The pack of our small drone needs a permanent lid. Datum: pack's front face, underside and centreline, y running back.

The ABS tray is 22.4 × 62 mm with 0.9 walls and 1 mm chamfers at its front corners; its rim is at z 9.65. The pack slides forward into a bay 10.85 high that ends at y 57.6, so users grip what stands out behind that.

Inside, the cell reaches z 8.9 between y 12 and 45.5. A charge board has its top at z 5.95 and its side edges at x ±10.1 as far back as y 10.6, where they step in to ±9.1 round the tray's stops; it must not lift. Its USB socket, 2.6 high and 7.5 wide, is centred at y 5.9 in a notch in the −x wall, 7.7 wide at its sill and open to the rim. Its blade socket, 8 wide, stands in a like notch in the middle of the front wall and reaches z 9.45. A charge lamp at (6.6, 10.3) must be seen. A latch tongue in the tray's floor, top at z 0.9, ends at y 60.1; don't let its tip rise more than 2 mm.

Expect daily handling and 1.5 m drops. 200,000 a year.

Because the tray is ABS, so is the lid: like plastics weld well, and an ultrasonic weld needs no screws and keeps users away from the cell. It is injection moulded, with everything on it drawn straight.

The plate is 0.95 mm thick. Its top at z 10.6 leaves 0.25 mm under the bay's ceiling, and its front edge slopes to lead the pack in. Two short ribs behind the cell locate it in the tray, 0.1 mm clear of each wall.

Two fingers reach down to hold the charge board. One ends 0.05 mm above the USB socket and the other 0.05 mm above the board's far edge. A third rib goes down to z 2.9 over the latch's tip and stops it after 2 mm, before a hard thumb can crack its root.

A 1.2 mm hole shows the lamp. The grip rib on top, 1 mm high, is too tall for the bay, so it lies behind y 60, outside the hull.

The part in FreeCAD (millimetres):

```python
"""Battery lid."""

import math

import FreeCAD as App
import Part
from FreeCAD import Vector

DRAFT = 1  # degrees, on the fingers over the charge board
RIB_DRAFT = 0.5  # on the rib that stops the latch
LEAD_IN = 0.3  # chamfer round the plate's top
SEAM = 0.15  # between the latch's stop and the tray's rear wall
MOUTH_FLARE, RAMP_L = 0.5, 1.5  # lead-ins for the pack
ABS_RIB = 1.2
BOARD_T = 0.8
PACK_L = 62
PACK_X = 11.2
PACK_WALL = 0.9
TRAY_H = 9.65
PACK_NOSE = 1
LID_T = 0.95
GRIP_RIB_YS, GRIP_RIB_H = (59, 61.5), 1  # on its tail, which stands out of the hull
LATCH_W = 17
LATCH_ROOT = 45.5
LATCH_END = 60.1
LATCH_CATCH = 55.1
THUMB_L = 1.6
LATCH_LIFT = 2
CHARGE_BOARD_Z = 5.15
CHARGE_BOARD_NOTCH = (9.1, 10.6)
CHARGE_BOARD_TOP = CHARGE_BOARD_Z + BOARD_T
USB_AT = (-10.8, 5.9)
USB_SIZE = (5, 7.5, 2.6)
CHARGE_LAMP_AT, LAMP_HOLE_D = (6.6, 10.3), 1.2


def tan(degrees):
    return math.tan(math.radians(degrees))


def outline(points, z):
    """A closed wire through those points at that height."""
    corners = [Vector(x, y, z) for x, y in points]
    return Part.makePolygon(corners + corners[:1])


def block(xs, ys, zs, taper):
    """A box between limits, drafted from the first height to the second."""
    (x0, x1), (y0, y1) = sorted(xs), sorted(ys)
    wires = []
    for z, d in ((zs[0], 0), (zs[1], abs(zs[1] - zs[0]) * tan(taper))):
        wires.append(outline([(x0 + d, y0 + d), (x1 - d, y0 + d), (x1 - d, y1 - d), (x0 + d, y1 - d)], z))
    return Part.makeLoft(wires, True, True)


def ramp(y, z, rise, xs, length=RAMP_L):
    """What a lead-in takes off the edge at y, z: it rises so far there, and runs out ahead of it."""
    x0, x1 = sorted(xs)
    a = Vector(x0, y - length, z)
    b = Vector(x0, y + length, z)
    c = Vector(x0, y + length, z + 2 * rise)
    return Part.Face(Part.makePolygon([a, b, c, a])).extrude(Vector(x1 - x0, 0, 0))


def both_sides(points):
    return [*points, *[(-x, y) for x, y in reversed(points)]]


def pack_body(z0, z1):
    """The pack's plan with its chamfered nose."""
    points = both_sides([(PACK_X - PACK_NOSE, 0), (PACK_X, PACK_NOSE), (PACK_X, PACK_L)])
    return Part.Face(outline(points, z0)).extrude(Vector(0, 0, z1 - z0))


def make_battery_lid():
    """Welded ultrasonically to the tray's rim, and drawn as welded, without its energy director."""
    top, inside, usb_half = TRAY_H + LID_T, PACK_X - PACK_WALL - 0.1, USB_SIZE[1] / 2
    lid = pack_body(TRAY_H, top)
    lid = lid.makeChamfer(LEAD_IN, [e for e in lid.Edges if e.CenterOfMass.z > top - 0.01])
    lid = lid.cut(ramp(0, top, -MOUTH_FLARE, (-PACK_X, PACK_X), -RAMP_L / 2))

    ribs = [block((-LATCH_W / 2, LATCH_W / 2), (GRIP_RIB_YS[1] - ABS_RIB, GRIP_RIB_YS[1]), (top, top + GRIP_RIB_H), 5)]
    back = PACK_L - PACK_WALL - SEAM  # this rib stops the latch
    ribs.append(block((-ABS_RIB / 2, ABS_RIB / 2), (LATCH_END - THUMB_L, back), (TRAY_H, PACK_WALL + LATCH_LIFT), RIB_DRAFT))
    for side in (1, -1):  # these locate it
        ribs.append(block((side * (inside - 1), side * inside), (LATCH_ROOT + 5, LATCH_CATCH), (TRAY_H, TRAY_H - 1.2), 3))
    # and these keep the charge board down, one by its socket and one by its edge
    ribs.append(block((-PACK_X + 0.1, -inside + 0.5), (USB_AT[1] - usb_half, USB_AT[1] + usb_half), (TRAY_H, CHARGE_BOARD_TOP + USB_SIZE[2] + 0.05), DRAFT))
    ribs.append(block((inside - 1.1, inside), (CHARGE_BOARD_NOTCH[1] - 2.4, CHARGE_BOARD_NOTCH[1] - 0.4), (TRAY_H, CHARGE_BOARD_TOP + 0.05), DRAFT))
    lid = lid.multiFuse(ribs)

    return lid.cut(Part.makeCylinder(LAMP_HOLE_D / 2, LID_T, Vector(*CHARGE_LAMP_AT, TRAY_H)))


result = make_battery_lid()
Part.show(result)
```
